Between the nose and the top cover of a mower's shell, a gap is left on the right, behind the end of the light strip. Please design the pale trim that fills it.

Coordinates are x from the drive axle to the tail, y from the centreline to the right, z from the lawn. Seen from the side, the cover's edge runs through x, z = (-244, 256.5), (-190, 261), (-154, 192) and (-153, 177). The nose's edge runs through (-170, 176.5), (-207, 244.5) and (-243, 241.4).

The visible face lies on a plane through (-214, 168, 231), turned 55° outward from straight ahead and leaning back 14°.

One 3.9 mm screw already joins nose and cover at x -204, y 132. There the cover's boss ends at z 260.6 and the nose's seat is at z 256.6. Use it; there is no room for another.

It only carries itself, in sun, rain and vibration. 15,000 a year.

The trim fills the hooked outline between the two edges and stands 0.4 mm proud of the given plane. A small deliberate step hides the scatter of three mouldings better than an attempt at a flush joint. Behind the face it is 3.9 mm thick in all.

From its upper edge a 2.5 mm tab runs inward to the existing screw. A 12 mm pad on the tab is 4 mm thick and fills the space between boss and seat exactly, so the screw clamps cover, trim and nose in one stack. Its hole is 4.4 mm.

One screw alone would let the trim turn. The edges of cover and nose, which it touches on both sides, prevent that.

It is moulded in ASA for the sun. The mould is fed at the end of the tab, where the mark is hidden under the cover.

The part in FreeCAD (millimetres):

```python
"""Right upper trim."""

import FreeCAD as App
import Part
from FreeCAD import Vector
from math import atan2, cos, degrees, radians, sin, tan

WALL = 3.5
DRAFT = 1.0
BROW = (-214, -168, 231, 55, 14)  # the side facet: a point on it, turn and lean
LIP = ((-340, 251), (-244, 256.5), (-243, 230))
UPPER_TRIM = (LIP[1], (-190, 261), (-154, 192), (-153, 177), (-170, 176.5), (-207, 244.5), (-243, 241.4))
TRIM_PAD = 4
TRIM_TAB = ((-226, -158), (-214, -128), (-209, -123), (-200, -123), (-195, -128), (-194, -176))
BIG = (3.9, 3.12, 4.4, 7.8)
TRIM_SCREW = (-204, -132, 260.6)


def behind(outline, inset, depth):
    """A side outline (x, z) laid on the brow's facet, inset into it, and drawn along y by depth."""
    x0, y0, z0, turn, lean = BROW
    t, n = radians(turn), radians(lean)
    points = []
    for x, z in outline:
        y = y0 + (inset - cos(n) * cos(t) * (x - x0) + sin(n) * (z - z0)) / (cos(n) * sin(t))
        points.append(Vector(x, y, z))
    return Part.Face(Part.makePolygon(points + points[:1])).extrude(Vector(0, depth, 0))


def plan(corners, z, inset=0.0):
    """A clockwise polygon at height z, drawn in by inset."""
    points = [Vector(x, y, z) for x, y in corners]
    drawn = []
    for before, corner, after in zip(points[-1:] + points[:-1], points, points[1:] + points[:1]):
        a, b = (corner - before).normalize(), (after - corner).normalize()
        na, nb = Vector(a.y, -a.x, 0), Vector(b.y, -b.x, 0)
        drawn.append(corner + (na + nb) * (inset / (1 + na.dot(nb))))
    return Part.makePolygon(drawn + drawn[:1])


def drafted(corners, z0, z1, draft=DRAFT):
    """A plan at z0 that narrows by its draft on the way to z1."""
    inset = abs(z1 - z0) * tan(radians(draft))
    return Part.makeLoft([plan(corners, z0), plan(corners, z1, inset)], True, True)


def make_left_upper_trim():
    """Closes the skirt between nose and top cover; the screw that joins these goes through its tab."""
    (x0, z0), (x1, z1), (x, y, z) = *UPPER_TRIM[:2], TRIM_SCREW
    across = cos(radians(BROW[4])) * sin(radians(BROW[3]))
    wall = behind(UPPER_TRIM, -0.4, (WALL + 0.4) / across)

    slope = atan2(z1 - z0, x1 - x0)
    tab = drafted(TRIM_TAB, -2.5, 2, 7)
    tab.Placement = App.Placement(Vector(0, 0, z0 - x0 * tan(slope)),
                                  App.Rotation(Vector(0, 1, 0), -degrees(slope)))
    tab = tab.common(behind(UPPER_TRIM, 1, 100))
    tab = tab.cut(Part.makeBox(60, 10, 40, Vector(-235, TRIM_TAB[2][1] - 1, 240)))

    h = TRIM_PAD / 2
    middle = Vector(x, y, z - h)
    pads = [Part.makeCone(6, 6 - h * tan(radians(DRAFT)), h, middle, Vector(0, 0, way)) for way in (1, -1)]

    part = wall.fuse(tab).removeSplitter()
    part = part.multiFuse(pads).removeSplitter()
    return part.cut(Part.makeCylinder(BIG[2] / 2, 10, Vector(x, y, z - 5)))


result = make_left_upper_trim().mirror(Vector(0, 0, 0), Vector(0, 1, 0))
Part.show(result)
```
